The front wheel of each rubber track runs free. It is made in two halves, and this is the one toward the robot's body. Zero is the belt's middle plane; distances run toward the body.

The other half, already designed, has the pockets for the belt's lugs and ends at 4.3. Two 2.6 screws enter from it at radius 12.7, on opposite sides. The belt, 43 wide, bears at radius 21.5 and should be supported nearly to its edge. A fixed steel pin of 4 mm carries the wheel through a flanged bush: body 8 in diameter and 2 long, flange seated at 16.5. The frame's face is at 24.

The wheel may have to carry the whole robot, 18 N, besides the belt's pull, at up to 94 rpm. Dusty floors. 60,000 a year.

Nothing drives this half, so its shape follows from carrying the belt. It is moulded in acetal, light and tough, with a rim about 2 mm thick from 4.3 out to 21. That leaves only 0.5 of the belt's half width unsupported.

A 2 mm web at 13 to 15 joins rim and hub. It stands well inside the rim, so both edges of the rim are short overhangs. Where it meets the rim, the corners have 1 mm radii.

The hub clears the pin with a 4.3 bore and grips the bush in a 7.94 seat, so only the bush runs on steel. Two bosses of 5.4 with 2.1 pilots take the screws.

The outside tapers by 0.6 degrees for the mould, under 0.2 mm in radius. The gate needs a thick spot that the belt never touches: a 2.4 mm rib inside the rim, 2 mm in from the belt's face.

The part in CadQuery (millimetres):

```python
"""Idler drum."""

import math
import cadquery as cq

DRAFT = 0.6
CORNER = 1  # inside radius between two walls of 2; outside it is one wall more
PILOT = 2.1
BOSS_D = 5.4
DRUM_R, DRUM_HALF, DRUM_WEB, HUB_END, DRUM_SCREW_R = 21.5, 21, 13, 16.5, 12.7
LUG_WIDTH = 8
GATE_RIB, GATE_INSET = 2.4, 2  # a rib inside a wheel's rim takes the gate, so far in from the belt


def pins(places, d, tip, root):
    """Bosses or holes of diameter d at the tip, which widen by the draft toward the root."""
    length = abs(root - tip)
    pin = cq.Solid.makeCone(
        d / 2, d / 2 + lean(length), length, cq.Vector(0, 0, tip), cq.Vector(0, 0, root - tip)
    )
    return cq.Workplane("XY").pushPoints(places).eachpoint(pin)


def pilots(places, mouth, bottom):
    """Holes for thread-forming screws, with draft."""
    return pins(places, PILOT - lean(abs(mouth - bottom)), bottom, mouth)


def lean(length, degrees=DRAFT):
    return length * math.tan(math.radians(degrees))


def corner(r, z):
    return cq.selectors.NearestToPointSelector((r, z, 0))


DRUM_SPLIT = LUG_WIDTH / 2 + 0.3  # the two drums of a wheel meet beside the lugs
DRUM_SCREWS = ((0, -DRUM_SCREW_R), (0, DRUM_SCREW_R))


def drum(start, end):
    """The profile of the drum: rim, web, hub and bush seat. z = 0 is the belt's middle."""
    web = DRUM_WEB + 2
    points = [
        (2.35, start),
        (3.8, start),
        (4, DRUM_WEB - 1),
        (5.8, DRUM_WEB),
        (DRUM_R - 2.1, DRUM_WEB),
        (DRUM_R - 1.9, start),
        (DRUM_R, start),
        (DRUM_R - lean(end - start), end),
        (DRUM_R - 2 + lean(end - web), end),
        (DRUM_R - 2, web),
        (6, web),
        (6, HUB_END),
        (4.3, HUB_END),
        (3.97, HUB_END - 0.3),
        (3.97, HUB_END - 2.2),
        (2.15, HUB_END - 2.2),
    ]
    return (
        cq.Sketch()
        .polygon(points + points[:1])
        .vertices(
            corner(4, DRUM_WEB - 1)
            + corner(5.8, DRUM_WEB)
            + corner(DRUM_R - 2.1, DRUM_WEB)
            + corner(DRUM_R - 2, web)
        )
        .fillet(CORNER)
        .reset()
        .vertices(corner(6, web))
        .fillet(CORNER / 2)
        .reset()
    )


def gate_rib(radius, end, web):
    return pins([(radius - GATE_INSET, 0)], GATE_RIB, end, web - 0.5)


def inner_drum(end):
    return (
        cq.Workplane("XZ")
        .placeSketch(drum(DRUM_SPLIT, end))
        .revolve(360, (0, 0, 0), (0, 1, 0))
        .union(pins(DRUM_SCREWS, BOSS_D, DRUM_SPLIT, DRUM_WEB))
        .cut(pilots(DRUM_SCREWS, DRUM_SPLIT, DRUM_WEB))
    )


result = inner_drum(DRUM_HALF).union(gate_rib(DRUM_R, DRUM_HALF, DRUM_WEB + 2))
```
